Design the part that closes the front of a 32 H7 cylinder bore and guides a 16 f7 piston rod through it.

Take its outer face, which rests on a 33 x 1.2 bore circlip, as datum. The bore's seat is 33 across to a depth of 1.7, then narrows at 30 degrees to 32. The part carries two pressed bushes, 16 x 18 x 20, in line; a rod seal with wiper, 16 x 22 x 6; and an O-ring 29 x 1.5. At full stroke a soft ring, 27 outside and 18.4 inside, strikes its inner face 48 mm from the datum with 1.9 kN.

Two such rods, 44 apart, keep a tool from turning more than 0.1 degree, so play in the bore counts. Air is at 7 bar, without oil. Quantity: 10,000 a year.

Play decides this part. I locate it by its whole sleeve, sized to suit its own bore, and let the 32.8 flange float in its seat.

A single sleeve of 31.97 would not be tight enough. With the bore at 32.025 and the sleeve, turned to js7, at 31.957, the play is 0.068, and the rod adds up to 0.034 even in bushes of exactly 16.00. That makes 0.102 over 44, or 0.13 degree against the 0.1 allowed. So the sleeve comes in steps of 0.005 from 31.985 to 32.01, measured with the bushes in, and each is paired with a measured bore for 0.005 to 0.025 of play. I ask the designer of the cylinder body to have every bore measured and marked with its size. The bushes swell the sleeve by about 0.01, so the program draws it that much smaller: 31.975 for a bore of 32.00, with BORE_OVER to set the other steps. The bushes have a greased acetal lining that can be bored, and are bored once pressed in, to between 16.00 and 16.015: burnishing only widens a bush, and ready-sized ones can come out at 16.058. The most is then 0.074, or 0.096 degree.

It is turned from 6061-T6 bar and anodised. Sleeve and bush seat are cut in one chucking, so they share an axis. The seat is 17.98, since aluminium gives more than a steel housing and would hold the bushes less tightly at 18. A 20 degree lead-in starts them straight.

From the outside come a 20 mm opening for the wiper, a 22 mm groove 4.5 long for the seal, and a 16.4 mm land between seal and bushes.

The O-ring groove is 29.6 across its floor. The ring then stands at 32.6, clears the 33 seat, and is squeezed 20% in the bore. The flange is 1.5 thick and 0.1 clear all round, which leaves 0.37 of end play between its cone and the seat's, so that the circlip always goes in. The wall round the bushes is 7 mm, ample behind the struck face.

CAD program (build123d, mm):

```python
"""Rod cover."""

import math
from build123d import *

BORE = 32
BREAK = 0.3  # chamfer on edges and on the mouths of holes
LEAD_ANGLE = 30  # of every lead-in that a seal passes
LEAD = 0.5  # its height on the radius
LEAD_SLOPE = math.tan(math.radians(LEAD_ANGLE))
LEAD_L = LEAD / LEAD_SLOPE
SEAT_D = BORE + 2 * LEAD  # the bore's seat for the flange: wider than a fitted O-ring (32.6)
COVER_FLANGE = 1.5  # lies between the circlip and the seat's cone
FLANGE_PLAY = 0.2
BORE_OVER = 0  # what the measured bore has over 32, from 0 to 0.025 in steps of 0.005: each has its own sleeve
BUSH_SWELL = 0.01  # what the bushes add to the sleeve once pressed in
ROD_COVER_PLAY = 0.015 + BUSH_SWELL - BORE_OVER  # before the bushes go in; the 0.015 that stays, and the bushes' play, set how far the tool turns
ORING_GROOVE_D, ORING_GROOVE_W = 29.6, 2  # 20% squeeze
ROD_COVER_L, ROD_COVER_ORING = 48, 6
WIPER_D, WIPER_L = 20, 1.5  # the opening round the wiper lip
ROD_SEAL_D, ROD_SEAL_L = 22, 4.5  # the seal's groove
LAND_D, LAND_L = 16.4, 1.5  # between seal and bushes
BUSH_D = 18  # acetal-lined; both are bored to between 16.00 and 16.015 once pressed in
BUSH_SEAT_D = BUSH_D - 0.02  # the middle of P7: an aluminium seat gives, and closes the bush only as far as H7 does in steel
BUSH_LEAD_L = 1
BUSH_LEAD_ANGLE = 20
BUSH_SLOPE = math.tan(math.radians(BUSH_LEAD_ANGLE))
BUSH_AT = WIPER_L + ROD_SEAL_L + LAND_L
BASE = (Align.CENTER, Align.CENTER, Align.MIN)
TOP = (Align.CENTER, Align.CENTER, Align.MAX)


def half_section(*corners):
    """A sketch to revolve about z, from its (radius, z) corners."""
    with BuildSketch(Plane.XZ, mode=Mode.PRIVATE) as half:
        Polygon(*corners, align=None)
    return half.sketch


def rims(builder, *places):
    """The round edges at these (diameter, z)."""
    return [edge for edge in builder.edges().filter_by(GeomType.CIRCLE)
            if any(math.dist((2 * edge.radius, edge.arc_center.Z), place) < 0.001 for place in places)]


def groove_section(d, width, at):
    """An outside groove of floor diameter d, centred on z = at."""
    return half_section((d / 2, at - width / 2), (SEAT_D, at - width / 2), (SEAT_D, at + width / 2), (d / 2, at + width / 2))


def cover_section(length, play):
    """A cover's outside: flange, cone, and the sleeve that enters the bore. The outer edge stays square, for the circlip."""
    flange, sleeve = (SEAT_D - FLANGE_PLAY) / 2, (BORE - play) / 2
    return half_section((0, 0), (flange, 0), (flange, COVER_FLANGE), (sleeve, COVER_FLANGE + (flange - sleeve) / LEAD_SLOPE),
                        (sleeve, length - LEAD_L), (sleeve - LEAD, length), (0, length))


outside = cover_section(ROD_COVER_L, ROD_COVER_PLAY)
groove = groove_section(ORING_GROOVE_D, ORING_GROOVE_W, ROD_COVER_ORING)
with BuildPart() as cover:
    revolve(outside, Axis.Z)
    revolve(groove, Axis.Z, mode=Mode.SUBTRACT)
    with Locations((0, 0, ROD_COVER_L)):
        CounterBoreHole(LAND_D / 2, BUSH_SEAT_D / 2, ROD_COVER_L - BUSH_AT)  # the bushes' seat
        Cone(BUSH_SEAT_D / 2, BUSH_SEAT_D / 2 + BUSH_LEAD_L * BUSH_SLOPE, BUSH_LEAD_L, align=TOP, mode=Mode.SUBTRACT)
    Cylinder(WIPER_D / 2, WIPER_L, align=BASE, mode=Mode.SUBTRACT)
    with Locations((0, 0, WIPER_L)):
        Cylinder(ROD_SEAL_D / 2, ROD_SEAL_L, align=BASE, mode=Mode.SUBTRACT)
    chamfer(rims(cover, (WIPER_D, 0)), BREAK)

result = cover.part
```
